If a motion ride's cabin sinks too low, four of these parts meet the rubber-like buffers on the floor. Each is fixed under a deck beam 100 mm wide, whose underside is 25 mm above the buffer when the cabin is parked; the two must not touch then. The buffer is 100 mm across with a flat top of 60 mm. A tilted cabin can land up to 90 mm off the buffer's centre in any direction along or across the beam, and one buffer can press with up to 14 kN. The ride has two cabins, and 48 pieces are needed each year.

The landing error sets the size: 90 mm off centre plus half of the 60 mm flat makes 120 mm, so the plate is 240 mm square. The buffer's flat top then always finds steel and never the plate's edge.

Thickness is bounded by the gap. Of the 25 mm available, 20 mm go to the plate and 5 mm stay open when parked.

The worst landing is across the beam, with 14 kN acting 40 mm outside the beam's edge. That gives 14,000 x 40 / (240 x 20² / 6) = 35 MPa, low for S355.

A plain laser-cut square with corners eased to 3 mm needs no holes, because it is welded to the beam. It has no front or back, so it cannot be fitted wrongly.

The model, in CadQuery:

```python
"""Strike plate."""

import cadquery as cq

STRIKE_PLATE = (240, 240, 20)  # parked, 5 above its buffer; wide enough for the swing of a tilted cabin


def flat_sheet(width, high, thick):
    return (
        cq.Workplane("XY")
        .rect(width, high)
        .extrude(thick)
        .edges("|Z")
        .fillet(3)
    )


result = flat_sheet(*STRIKE_PLATE)
```
